Behind a built-in motor, this part encloses the windings and carries an encoder readhead and wiring. Heights count from the motor housing's rear face.

- Motor housing: four M5 threads at 76 radius, at 55°, 145°, 235° and 325°.
- Stator: 115 mm, standing out 7.5; windings reach 14.
- Water pipes, 10.2 mm, pass at 73 radius, 0° and 200°; their 16 mm hexagon fittings lie beyond.
- Encoder ring: 64 mm, turning, from 19.5 to 29.5.
- Readhead: base at 19.5, 15 x 34 x 10, facing the ring at 38°; two M3 screws 42 out, 12 either side.
- Dust slinger: 69.2 mm, turning, from 30 to 31.5; wants 0.4 mm radial gap.
- End plate: 169 mm, at 32; six M4 at 76 radius, every 60° from 40°.
- Motor leads emerge at 49 radius, 172.5° and 202.5°, through 12 mm grommets for a 3 mm panel. Wires must not touch the encoder ring.
- Protective earth: the power socket's earth wire ends in an M3 ring terminal, held by an M3 x 4 screw at 49 radius, 5°.
- 200 a year.

One turned ring of 304, 169 mm across and 32 mm long, does it all. Its front bore of 115.1 mm slips over the projecting stator and so centres the cover.

A 3 mm web from 16.5 to 19.5 divides motor from wiring. It clears the windings by 2.5 mm, suits the grommets and puts the readhead at its height; M3 threads go straight through it. Behind it a channel from 74 to 122 mm diameter holds the wires. The channel's inner wall, 2 mm thick, keeps them off the encoder ring, and its 70 mm bore gives the slinger its 0.4 mm gap. A window in that wall lets the readhead see the ring, and interrupts the gap there.

Two milled notches, 18.5 mm wide with rounded lips, pass the pipes. Four M5 heads sit in counterbores 6 mm deep, so the end plate lies flat over them on its six M4 threads. Paired 4.5 mm holes take cable ties.

CAD program (build123d, mm):

```python
"""Rear cover."""

from math import cos, dist, radians, sin, sqrt
from build123d import *

M2_5 = (2.5, 0.45)
M3 = (3, 0.5)
M4 = (4, 0.7)
M5 = (5, 0.8)
CLEAR = {M2_5: 2.9, M3: 3.4, M4: 4.5, M5: 5.5}  # clearance holes, ISO 273
R_1_8, R_3_8, R_1_2 = (9.73, 0.907), (16.66, 1.337), (20.96, 1.814)  # pipe threads, ISO 7-1: taper R in parallel Rp
WATER_ANGLES = (0, 200)  # supply, return
BOLT_ANGLES = range(40, 360, 60)
STATOR_D = 115
SINK_D = 9.5
COVER_GRIP = 26
PIPE_R = 73
COVER_D = 169
COVER_L = 32
NOTCH_W = 18.5
NOTCH_R = 1.5
WEB_START, WEB_END, WEB_BORE, ROOM_D = 16.5, 19.5, 70, 122
GUARD_D, WINDOW_R, WINDOW_L, WINDOW_W = 74, 31, 38, 14  # wall that keeps the wires off the encoder ring
RIM_R = 76
COVER_ANGLES = range(55, 360, 90)
END_TAP = 8.5
LEAD_R, LEAD_HOLE_D, PHASE_ANGLE, SENSOR_ANGLE, EARTH_ANGLE = 49, 12, 202.5, 172.5, 5
TIE_ANGLES, TIE_HOLE_D = (228, 85), 4.5  # bridges for cable ties
READER_ANGLE = 38
READER_SCREWS = [(42, -12), (42, 12)]


def corners(profile):
    """The profile's points, with its chamfers cut."""
    points = []
    for k, (d, z, *cut) in enumerate(profile):
        if not cut:
            points.append((d, z))
            continue
        for d1, z1, *_ in (profile[k - 1], profile[(k + 1) % len(profile)]):
            share = cut[0] / dist((d / 2, z), (d1 / 2, z1))
            points.append((d + (d1 - d) * share, z + (z1 - z) * share))
    return points


def section(profile):
    with BuildSketch(Plane.XZ, mode=Mode.PRIVATE) as half:
        Polygon(*[(d / 2, z) for d, z in corners(profile)], align=None)
    return half.sketch


def polar(r, angles):
    return [(r * cos(radians(a)), r * sin(radians(a))) for a in angles]


def hole(d, depth):
    Cylinder(d / 2, depth, align=(Align.CENTER, Align.CENTER, Align.MAX), mode=Mode.SUBTRACT)


def tap_drill(thread):
    return {R_1_8: 8.8, R_3_8: 15.25, R_1_2: 19}.get(thread, round(thread[0] - thread[1], 2))


def tap_room(thread):
    """Drilled depth under a blind thread."""
    return min(2.5 * thread[1], 3)


def tapped(thread, depth):
    hole(thread[0], depth)
    hole(tap_drill(thread), depth + tap_room(thread))


NOTCH_MOUTH = sqrt((COVER_D / 2) ** 2 - (NOTCH_W / 2 + NOTCH_R) ** 2) + 0.05  # just outside the rim


def notches():
    """Room for the two water pipes, with rounded lips."""
    with BuildSketch(mode=Mode.PRIVATE) as notch:
        with Locations((PIPE_R + NOTCH_W / 2, 0)):
            SlotCenterToCenter(NOTCH_W, NOTCH_W)
        with Locations((NOTCH_MOUTH + NOTCH_W, 0)):
            Rectangle(2 * NOTCH_W, 2 * NOTCH_W)
        fillet(notch.vertices().filter_by_position(Axis.X, NOTCH_MOUTH - 1, NOTCH_MOUTH + 1), NOTCH_R)
    for angle in WATER_ANGLES:
        extrude(notch.sketch.rotate(Axis.Z, angle), amount=COVER_L, mode=Mode.SUBTRACT)


REAR_COVER = [(STATOR_D + 0.1, 0, 0.5), (COVER_D, 0, 0.5), (COVER_D, COVER_L, 0.3), (ROOM_D, COVER_L), (ROOM_D, WEB_END),
              (GUARD_D, WEB_END), (GUARD_D, COVER_L), (WEB_BORE, COVER_L), (WEB_BORE, WEB_START), (STATOR_D + 0.1, WEB_START)]
WEB_SCREWS = [tuple(Vector(p).rotate(Axis.Z, READER_ANGLE))[:2] for p in READER_SCREWS] + polar(LEAD_R, [EARTH_ANGLE])
TIE_HOLES = polar(LEAD_R - TIE_HOLE_D, TIE_ANGLES) + polar(LEAD_R + TIE_HOLE_D, TIE_ANGLES)

with BuildPart() as cover:
    revolve(section(REAR_COVER))
    with BuildSketch(Plane.XY.offset(WEB_END)), Locations(Rot(0, 0, READER_ANGLE) * Pos(WINDOW_R, 0)):  # window for the readhead
        SlotOverall(WINDOW_L, WINDOW_W, rotation=90)
    extrude(amount=COVER_L, mode=Mode.SUBTRACT)
    notches()
    with Locations((0, 0, COVER_L)):
        with Locations(*polar(RIM_R, COVER_ANGLES)):
            CounterBoreHole(CLEAR[M5] / 2, SINK_D / 2, COVER_L - COVER_GRIP)
        with Locations(*polar(RIM_R, BOLT_ANGLES)):
            tapped(M4, END_TAP)
    with Locations((0, 0, WEB_END)):
        with Locations(*polar(LEAD_R, (PHASE_ANGLE, SENSOR_ANGLE))):
            Hole(LEAD_HOLE_D / 2)
        with Locations(*WEB_SCREWS):
            Hole(M3[0] / 2)
        with Locations(*TIE_HOLES):
            Hole(TIE_HOLE_D / 2)

result = cover.part
```
